A mower deck hangs on bell cranks, and on each side the front and rear crank must turn together so that the deck stays level. Please design the link between them.

- The crank pins are 384 mm apart. Each is a shoulder screw, 10 mm in diameter with a 10 mm long shoulder, standing inward from the crank's flat face.
- Each pin runs in a bought flanged bush: 12 mm outside, 9 mm long including a 1 mm flange of 18 mm diameter. The flange faces the crank, with 0.5 mm of play.
- The engine's air filter is 26 mm inboard of the crank face.
- The cranks swing 44.5° in all. At full lift the rear deck ear, which lies in the link's own plane, rises to 10.4 mm below the line between the pins.
- If one deck corner jams, an actuator can put 3,500 N through the link, pulling or pushing.

It works in dust and wet clippings. We need 800 a year.

The bush has an 8 mm body, so 7.9 mm plate fills it and leaves the flange and its play within the 10 mm shoulder. The rod is laser-cut from S235, with no bends.

Compression decides the bar. At 14 mm wide, its weaker direction has I = 14 × 7.94³ / 12 = 584 mm⁴, and over 384 mm it buckles at about 8,200 N, 2.3 times the jam load. Direct stress is only 3,500 / (14 × 7.94) = 31 MPa. Half the width is 7 mm, so the deck ear stays 3.4 mm below the bar at full lift.

The eyes are 26 mm in diameter round 12 mm holes. That leaves 14 mm of metal across each hole, as much as in the bar, so the mean stress is the same. At the hole's edge it peaks at about three times that, some 95 MPa, still well below the steel's 235 MPa. Radii of 12 mm blend bar and eyes.

The holes are cut 1 mm small, then drilled to 11.8 mm and reamed to 12 H7 in a jig, because the press fit of the bushes and the 384 mm spacing both depend on them. They are masked when the rod is painted.

The model, in FreeCAD:

```python
"""Tie rod."""

import math

import FreeCAD as App
import Part
from FreeCAD import Vector

T_LINK = 7.94
POST_Y = (-228, 156)
BUSH_D = 12

TIE_L = POST_Y[1] - POST_Y[0]

# where the sides of the bar meet the round ends
x = math.sqrt(13**2 - 7**2)
p1 = Vector(x, -7, 0)
p2 = Vector(TIE_L - x, -7, 0)
p3 = Vector(TIE_L - x, 7, 0)
p4 = Vector(x, 7, 0)

profile = Part.Wire([
    Part.LineSegment(p1, p2).toShape(),
    Part.Arc(p2, Vector(TIE_L + 13, 0, 0), p3).toShape(),
    Part.LineSegment(p3, p4).toShape(),
    Part.Arc(p4, Vector(-13, 0, 0), p1).toShape(),
])
part = Part.Face(profile).extrude(Vector(0, 0, T_LINK))
part = part.makeFillet(12, [e for e in part.Edges if e.BoundBox.ZLength > T_LINK / 2])

for px in (0, TIE_L):
    part = part.cut(Part.makeCylinder(BUSH_D / 2, T_LINK, Vector(px, 0, 0)))

result = part
Part.show(result)
```
